Water leaves a washer pump through this fitting at 13.2 L/min and up to 190 bar, and with a wide soap nozzle it must suck in detergent. From the pump's face inward its port is 19 mm wide to 2.2 mm, M18 x 1 to 9.5 mm, 15 mm wide to 19.2 mm and 14 mm wide to 24 mm; detergent enters the 15 mm bore 14 mm in, between a 16 x 1.5 and an 11 x 1.5 mm O-ring. Behind it a check poppet, 12 mm across, has to be stopped 23.5 mm in, and its 7 mm spring rests 19.5 mm in. Outside, a quick coupler screws on with an M22 x 1.5 female thread and a sealed 14 mm nose that stands 9 mm out from the thread's floor. Make 20,000 a year.

Suction needs a venturi. Through a 2.2 mm throat, 13.2 L/min runs at 58 m/s, a velocity head of 17 bar. That beats the low back pressure of a soap nozzle, but not a spray nozzle's. A 2 mm side hole opens just past the throat, and the bore then widens in drilled steps of 3, 4, 5.2 and 7 mm to recover pressure.

I turn it from 22 mm brass hexagon bar. The nose ends 23.5 mm in and stops the poppet; a 7.2 mm recess 4 mm deep seats the spring. Behind the nose's O-ring the neck is only 12 mm across, so detergent runs all round it in the 15 mm bore and the side hole can point anywhere.

The outer end is M22 x 1.5 with a 14 mm socket 10 mm deep, 1 mm more than the coupler's nose needs.

The model, in FreeCAD:

```python
"""Outlet fitting. Holds the check poppet and the venturi, and ends in M22 x 1.5 with its 14 mm socket."""

import FreeCAD as App
import Part
from FreeCAD import Vector
from math import cos, radians, sin, tan

RELIEF = 2.2  # thread reliefs, which also hold the O-rings of the ports
LEAD = 0.4
LEAD_ANGLE = 30
LEAD_RUN = 1 / tan(radians(LEAD_ANGLE))
LEFT_X = -115
CHECK_X = -78.5
CHECK_L = 10.5
CHECK_LIFT = 2.5
FITTING_NOSE, FITTING_NECK, FITTING_END, SUCTION_Z = CHECK_X - LEFT_X - CHECK_L - CHECK_LIFT, 19.2, 19.5, -11.5
VENTURI_IN, VENTURI_RING = [(7.2, 4), (2.2, 11, 1.3)], 2.2 - FITTING_NOSE
VENTURI_OUT = [(14, 10, LEAD), (7, 16.5), (5.2, 22.5), (4, 28), (3, 32.5)]  # the diffuser widens in drilled steps
DRILLING = 2  # side hole for detergent
FITTING_THREAD = 8


def spin(points):
    """Revolves the half section (r, z) about Z."""
    outline = Part.makePolygon([Vector(r, 0, z) for r, z in [*points, points[0]]])
    return Part.Face(outline).revolve(Vector(0, 0, 0), Vector(0, 0, 1), 360)


def bore(steps):
    """Stepped hole down from z = 0: the (diameter, depth, lead-in if any) of each step."""
    wall, top = [], 0
    for d, depth, *lead in steps:
        wall += [(d / 2 + lead[0], -top), (d / 2, -top - lead[0] * LEAD_RUN)] if lead else [(d / 2, -top)]
        wall.append((d / 2, -depth))
        top = depth
    return spin([(0, 2), (wall[0][0], 2), *wall, (0, -top)])


def flats(across, z0, z1):
    """Waste around a hexagon, to cut from a round piece."""
    r = across / 2 / cos(radians(30))
    corners = [Vector(r * cos(radians(60 * i)), r * sin(radians(60 * i)), z0) for i in range(6)]
    hexagon = Part.Face(Part.makePolygon([*corners, corners[0]])).extrude(Vector(0, 0, z1 - z0))
    return Part.makeCylinder(across, z1 - z0, Vector(0, 0, z0)).cut(hexagon)


def groove(r, z, width=2, depth=1.15):
    """Corners of an O-ring groove centred at z, for a half section that runs upward."""
    return [(r, z - width / 2), (r - depth, z - width / 2), (r - depth, z + width / 2), (r, z + width / 2)]


def threaded_end(d, length):
    """Corners of a fine thread that hangs under z = 0, with its relief."""
    return [(d / 2 - 0.7, -length), (d / 2, 0.7 - length), (d / 2, -RELIEF), (d / 2 - 0.7, -RELIEF), (d / 2 - 0.7, 0)]


nose = -FITTING_NOSE
fitting = spin([
    (0, nose), (6.65, nose), (6.95, nose + 0.3), *groove(6.95, VENTURI_RING),
    (6.95, -FITTING_NECK), (6, -FITTING_NECK), (6, -FITTING_THREAD), *threaded_end(18, FITTING_THREAD),
    (10.8, 0), (12.2, 0.8), (12.2, 7.7), (10.8, 8.5), (9.9, 8.5), (9.9, 11.65), (11, 11.65),
    (11, FITTING_END - 1), (10, FITTING_END), (0, FITTING_END),
])
fitting = (
    fitting.cut(flats(22, 0, 8.5))
    .cut(bore(VENTURI_IN).rotated(Vector(0, 0, 0), Vector(1, 0, 0), 180).translated(Vector(0, 0, nose)))
    .cut(bore(VENTURI_OUT).translated(Vector(0, 0, FITTING_END)))
    .cut(Part.makeCylinder(DRILLING / 2, 7, Vector(0, 0, SUCTION_Z), Vector(0, -1, 0)))
    .removeSplitter()
)

result = fitting
Part.show(result)
```
